- Target for an overtravel switch on a saw's moving bridge.
- Datum: the top of the wall beam it stands on, and the point the switch's centre reaches 2 mm past the working travel. The signal must start there.
- Switch: inductive, 12 mm across, looking down from 41.5 mm above the beam. It needs steel 2 mm under its face.
- The bridge may run on to 20 mm past its working travel, and the signal must last until it stands.
- Room across the travel: 26 mm, between a passing guide block and a rack's pad.
- No load; oil and some spray.
- Quantity: 240 a year, two on each saw.

An inductive switch only needs a piece of steel in the right place, so this is a length sawn from S235 flat bar and welded to the beam. No hole or bend is needed.

The height is 39.5 mm, which leaves the switch its 2 mm gap.

Along the travel it is 40 mm long. The bridge can go 18 mm beyond the point where the signal starts, so 22 mm of steel still lies ahead of the switch's centre when it stands. A dog only as long as the overrun could let the signal drop just as the bridge stops.

Its 12 mm thickness matches the switch's face and leaves about 7 mm on each side in the 26 mm lane.

The part in CadQuery (millimetres):

```python
"""Y switch dog. The origin is the middle of its top face, 39.5 above the beam and 20 beyond the point where the signal starts; x runs along the travel."""

import cadquery as cq

RACK = 24
PAD_T = 15.5
DOG_L = 40
DOG_T = 12
DOG_H = PAD_T + RACK


def make_switch_dog(height=DOG_H):
    return cq.Workplane("XY").rect(DOG_L, DOG_T).extrude(-height)


result = make_switch_dog()
```
